A robot shares its hull with a fire-fighting vehicle, so its rear panel carries hose connections that are closed off from inside. Design the connection body.

1. It passes through a 68.5 mm hole in a 3 mm panel.
2. A closing cap inside the hull has an M68 x 2 internal thread, 12 mm deep. It draws the body against the panel.
3. A rubber ring, 84 mm outside and 2 mm thick, lies on each face of the panel. Each is squeezed by 0.3 mm.
4. The clear bore is 58 mm.
5. A second connection sits 116 mm to the side, centre to centre. A vent with a 22 mm collar sits 62 mm below the centre.
6. It lives outdoors in rain. There is no water pressure in this version.
7. Quantity: 40 a year.

Every surface that matters is round, so the body is turned from 6061 tube. Tube saves boring out the 58 mm core, and the alloy stands the weather bare.

A 100 mm flange, 8 mm thick, covers the 84 mm ring fully. It leaves 16 mm to the next flange and 1 mm to the vent's collar, so it cannot grow.

The thread ends 17 mm behind the flange. Panel and squeezed rings take 1.7 + 3 + 1.7 = 6.4 mm, which leaves 10.6 mm in the cap, about five turns. A relief 65 mm across and 4 mm long gives the threading tool its run-out, and it ends before the cap begins. The wall there is 3.5 mm, the thinnest place. Outside, an 88 mm collar rises 10 mm from the flange round a stepped mouth of 74 and 66 mm.

The part in OpenSCAD (millimetres):

```openscad
// Hose inlet.

$fn = 180;

INLET_THREAD = 68;

INLET = [
    [29, -17, 0.5], [INLET_THREAD / 2, -17, 1.5],
    [INLET_THREAD / 2, -4], [(INLET_THREAD - 3) / 2, -4], [(INLET_THREAD - 3) / 2, 0],
    [50, 0, 0.5], [50, 8, 1.5], [44, 8], [44, 18, 2],
    [37, 18, 1], [37, 14], [33, 14, 0.5], [33, 6], [29, 6, 0.5]
];

function xy(p) = [p[0], p[1]];

// The point at distance c from p on the way to q.
function toward(p, q, c) = xy(p) + (xy(q) - xy(p)) * c / norm(xy(q) - xy(p));

// The corners of a turned profile; [r, z, c] stands for a chamfer of c.
function chamfered(profile) =
    let (n = len(profile))
    [for (i = [0 : n - 1])
        let (a = profile[(i + n - 1) % n], p = profile[i], b = profile[(i + 1) % n])
        each len(p) < 3 ? [p] : [toward(p, a, p[2]), toward(p, b, p[2])]];

module hose_inlet() {
    rotate_extrude()
        polygon(chamfered(INLET));
}

hose_inlet();
```
